This is the lid over a tug's battery and nose bay. People step on it, sometimes with oily shoes, and two of them lift it off for battery care.

Datum: the rear face of the bulkhead behind the bay, on the middle line, x forward. The side walls' inner faces are at 638 mm either side as far as x = 1,290. From there the nose narrows to 309 mm either side at x = 1,610. A lifting bridge moves up and down at x = -8 and must not be touched.

The lid rests on tabs with M6 threads at x = 90, 710 and 1,160, 588 mm either side, and at x = 1,560, 200 mm either side. Two webs 860 mm apart and a cross plate at x = 900 support it around the battery. The highest live part on the battery, its main fuse, ends 38 mm under the lid. 

Four snap-in handles need openings of 125 x 35 mm. Allow for a person of 100 kg. We build five a year.

Weight decides the material. The lid covers about 1.94 m²; in 5 mm aluminium 5052 that is 26 kg, where steel would be about 76.  With 100 kg in the middle of the 860 mm bay over the battery it gives about 11 mm, by the formula for a simply supported plate. That still leaves about 27 mm above the main fuse.

A turret punch makes outline, handle openings and tread in one clamping, with standard tools. The tread is a pattern of short bars pressed up 2 mm, slanting alternately at 45 degrees, so a shoe meets an edge whichever way it slips. Bars are left out near edges, handles and screws.

The outline stays 3 mm inside the walls. At the rear it laps 2 mm past the bulkhead's face, which leaves 6 mm to the bridge. Eight M6 screws are countersunk, so nobody trips on a head. The handles sit 530 mm either side of the middle, one for each hand of two people. The upper rim is broken 0.5 mm.

The part in CadQuery (millimetres):

```python
"""Front cover.

The bulkhead's rear face is at x = 340 here, so every x is 340 more than in the brief. The underside is z = 0, and the tread points up.
"""

import math
import cadquery as cq

SIDES = (-1, 1)
CLEAR = {3: 3.2, 4: 4.5, 5: 5.5, 6: 6.6, 8: 9, 10: 11, 12: 13.5, 16: 17.5, 20: 21}  # clearance holes
CONE = {6: 13.5, 8: 18}  # countersinks for ISO 10642
EDGE_BREAK = 0.5
SHOULDER = 1630
NOSE = 1960
HALF = 650
WALL = 12
INNER = HALF - WALL
NOSE_T = 10
NOSE_ANGLE = 46
NOSE_LAP = 2
COVER_T, COVER_HALF = 5, 635
COVER_INSET = INNER - COVER_HALF
LEDGE_W = 20
TREAD, TREAD_H, TREAD_PITCH, TREAD_MARGIN = (40, 6), 2, 72, 55
HANDLE, HANDLE_HOLE = (135, 45), (125, 35)
FRONT_HANDLES = [(x, s * 530) for x in (695, 1420) for s in SIDES]
TAB_HOLE = 30
SCREW_INSET = LEDGE_W + TAB_HOLE
FRONT_TABS_X = (430, 1050, 1500)
END_TABS_Y = (-200, 200)
BAY_FRONT = 340


def both(points):
    """A half outline on either side and its mirror image."""
    return [*points, *[(x, -y) for x, y in reversed(points) if y]]


def beside(path, gap):
    """The line that runs a gap to the left of a path of straights."""
    points = [cq.Vector(*p) for p in path]
    normals = [cq.Vector(0, 0, 1).cross(b - a).normalized() for a, b in zip(points, points[1:])]
    return [(p + (m + n) * (gap / (1 + m.dot(n)))).toTuple()[:2] for p, m, n in zip(points, [normals[0], *normals], [*normals, normals[-1]])]


NOSE_IN = NOSE - NOSE_T
CHEEK = cq.Vector(math.cos(math.radians(NOSE_ANGLE)), math.sin(math.radians(NOSE_ANGLE)))
FRONT_HALF = INNER + NOSE_LAP - (NOSE_IN - SHOULDER) * CHEEK.y / CHEEK.x
NOSE_LINE = both([(SHOULDER, -INNER - NOSE_LAP), (NOSE_IN, -FRONT_HALF)])  # the nose wall's inner face
FRONT_COVER_SCREWS = [*[(x, s * (INNER - SCREW_INSET)) for s in SIDES for x in FRONT_TABS_X], *[(NOSE_IN - SCREW_INSET, y) for y in END_TABS_Y]]


def nose_outline(rear, gap):
    """The plan inside the side walls and the nose wall, less a gap."""
    return beside(both([(rear, -INNER), (SHOULDER + NOSE_LAP * CHEEK.x / CHEEK.y, -INNER), NOSE_LINE[1]]), gap)


FRONT_COVER = nose_outline(BAY_FRONT - 2, COVER_INSET)


def treads(outline, handles, screws):
    """(x, y, angle) of each tread bar: a grid of alternate slants that keeps clear of edges, handles and screws."""
    corners = [cq.Vector(*p) for p in outline]
    rear, front = min(p.x for p in corners), max(p.x for p in corners)
    columns, rows = (int((v - 2 * TREAD_MARGIN) // TREAD_PITCH) + 1 for v in (front - rear, 2 * COVER_HALF))
    bars = [((rear + front) / 2 + (i - (columns - 1) / 2) * TREAD_PITCH, (j - (rows - 1) / 2) * TREAD_PITCH, 45 if (i + j) % 2 else -45) for i in range(columns) for j in range(rows)]
    return [(x, y, a) for x, y, a in bars
            if all((q - p).normalized().cross(cq.Vector(x, y) - p).z > TREAD[0] for p, q in zip(corners, [*corners[1:], corners[0]]))
            and all(abs(x - u) > HANDLE[0] / 2 + 28 or abs(y - v) > HANDLE[1] / 2 + 28 for u, v in handles)
            and all(math.dist((x, y), p) > TREAD[0] + 5 for p in screws)]


outline = FRONT_COVER
handles = FRONT_HANDLES
screws = FRONT_COVER_SCREWS

bar = cq.Workplane("XY").rect(*[v + 2 * TREAD_H for v in TREAD]).extrude(TREAD_H, taper=45).val()
bars = treads(outline, handles, screws)


def bars_at(z):
    """All the tread bars, with their feet at a height."""
    return cq.Workplane(obj=cq.Compound.makeCompound([bar.moved(cq.Location((x, y, z), (0, 0, a))) for x, y, a in bars]))


cover = (
    cq.Workplane("XY")
    .polyline(outline)
    .close()
    .extrude(COVER_T)
    .faces(">Z")
    .edges()
    .chamfer(EDGE_BREAK)
    .faces(">Z")
    .workplane(origin=(0, 0, 0))
    .pushPoints(handles)
    .rect(*HANDLE_HOLE)
    .cutThruAll()
    .pushPoints(screws)
    .cskHole(CLEAR[6], CONE[6], 90)
)

result = cover.union(bars_at(COVER_T), clean=False).cut(bars_at(0), clean=False)
```
